Three of these gears turn between the sun and the fixed ring in the fast stage of a robot joint.

- Sun: 13 teeth, shift +0.4, root circle 6.78 mm. Ring: 65 teeth, shift −0.4, root circle 40.02 mm. Both module 0.6, 20 degrees, thinned 0.015 mm per tooth.
- Each gear's axis lies 11.7 mm from the sun's.
- It runs straight on a needle and cage set, 5 × 8 × 4 mm, around a 5 mm pin.
- Between a thrust washer and the pin's head there are 4.2 mm; it needs 0.2 mm of end play.
- Peak load: 356 N on the pin, half of it from each mesh.
- Speed on the pin: about 1,750 rpm.
- Each mesh may have 0.03 mm of play.
- Runs in grease that is renewed only at service; 4,500 a year.

Sun and ring leave one tooth count: (65 − 13) / 2 = 26. At the standard centre distance of 11.7 mm, the sun's shift of +0.4 asks for −0.4 here. The tips then come to 16.32 mm, 0.15 mm clear of both root circles. Each tooth is thinned by 0.015 mm, half of the permitted play.

The needles have no outer ring, so the bore is their race. It must be hard, round and close in size: 8.01 mm, ground after hardening. The gear is 4 mm wide, like the needles, which leaves the 0.2 mm of end play. Both faces are ground too, since they run on washer and pin head.

For hard flanks over a tough core I take 16MnCr5, case-hardened to 60 HRC. Between bore and tooth roots there are 2.8 mm of metal, ample for 178 N per mesh. The blank is turned and the open teeth are hobbed.

The model, in build123d:

```python
"""First planet."""

import math
from collections import namedtuple
from build123d import *

Bearing = namedtuple("Bearing", "bore outside width")
RACE_PLAY = 0.01  # on a bore that needles run in, G6; pins and planets are sorted into sets
LEAD = 0.3
SECOND_NEEDLES = Bearing(5, 8, 10)  # K5x8x10
FIRST_NEEDLES = Bearing(5, 8, 4)  # K5x8, in a short width that is made to order
MODULE = 0.6
PRESSURE_ANGLE = 20
PLANET_TEETH = 26
SHIFT = 0.4  # on the suns; planets and ring have the opposite
THINNING = 0.015  # of each tooth, here and on sun and ring: 0.03 mm of play in each mesh
PLANET_TIP = MODULE * (PLANET_TEETH + 2 - 2 * SHIFT)
PLANET_ROOT = MODULE * (PLANET_TEETH - 2.5 - 2 * SHIFT)
FIRST_FACE = FIRST_NEEDLES.width
RACE = SECOND_NEEDLES.outside + RACE_PLAY
FIRST_PLANET_OUTSIDE = [(PLANET_TIP, 0, LEAD), (PLANET_TIP, FIRST_FACE, LEAD)]
FIRST_PLANET_INSIDE = [(RACE, 0, 0.2), (RACE, FIRST_FACE, 0.2)]


def polar(radius, angle):
    return radius * math.cos(math.radians(angle)), radius * math.sin(math.radians(angle))


def chamfered(corners):
    """The closed run of (diameter, z) through these corners, with their chamfers cut."""
    run = []
    for before, corner, after in zip([corners[-1], *corners], corners, [*corners[1:], corners[0]]):
        size = corner[2] if len(corner) > 2 else 0
        for other in (before, after) if size else ():
            share = size / math.hypot((other[0] - corner[0]) / 2, other[1] - corner[1])
            run.append((corner[0] + (other[0] - corner[0]) * share, corner[1] + (other[1] - corner[1]) * share))
        if not size:
            run.append(corner[:2])
    return run


def section(outside, inside=None):
    """Half the section of a turned piece; outside and inside both run from front to rear."""
    inside = inside or [(0, outside[0][1]), (0, outside[-1][1])]
    with BuildSketch(Plane.XZ) as half:
        with BuildLine():
            Polyline([(d / 2, z) for d, z in chamfered(outside + inside[::-1])], close=True)
        make_face()
    return half.sketch


def flank(teeth, shift, thinning, inner, outer, steps=4):
    """Points (radius, half the tooth's angle) up one involute flank, between two diameters."""
    alpha = math.radians(PRESSURE_ANGLE)
    base, involute = MODULE * teeth / 2 * math.cos(alpha), lambda a: math.tan(a) - a
    half = (math.pi / 2 + 2 * shift * math.tan(alpha) - thinning / MODULE) / teeth + involute(alpha)
    start = max(inner / 2, base)
    radii = [start + (outer / 2 - start) * (k / steps) ** 1.5 for k in range(steps + 1)]
    return [(r, math.degrees(half - involute(math.acos(min(base / r, 1))))) for r in [inner / 2] * (inner / 2 < base) + radii]


def toothed(teeth, shift, thinning, inner, outer):
    """The outline of a spur gear, with a tooth on +x."""
    side, pitch = flank(teeth, shift, thinning, inner, outer), 360 / teeth
    with BuildLine() as tooth:
        for way in (-1, 1):
            points = [polar(r, way * angle) for r, angle in side]
            if len(points) > 5:  # radial below the base circle
                Line(points[:2])
            Spline(points[-5:])
        ThreePointArc([polar(outer / 2, way * side[-1][1]) for way in (-1, 0, 1)])
        ThreePointArc([polar(inner / 2, angle) for angle in (side[0][1], pitch / 2, pitch - side[0][1])])
    with BuildSketch() as outline:
        make_face([place * edge for place in PolarLocations(0, teeth) for edge in tooth.edges()])
    return outline.sketch


outside = FIRST_PLANET_OUTSIDE
inside = FIRST_PLANET_INSIDE

with BuildPart() as planet:
    revolve(section(outside, inside), Axis.Z)
    extrude(toothed(PLANET_TEETH, -SHIFT, THINNING, PLANET_ROOT, PLANET_TIP + 0.1), outside[-1][1], dir=(0, 0, 1), mode=Mode.INTERSECT)

result = planet.part
```
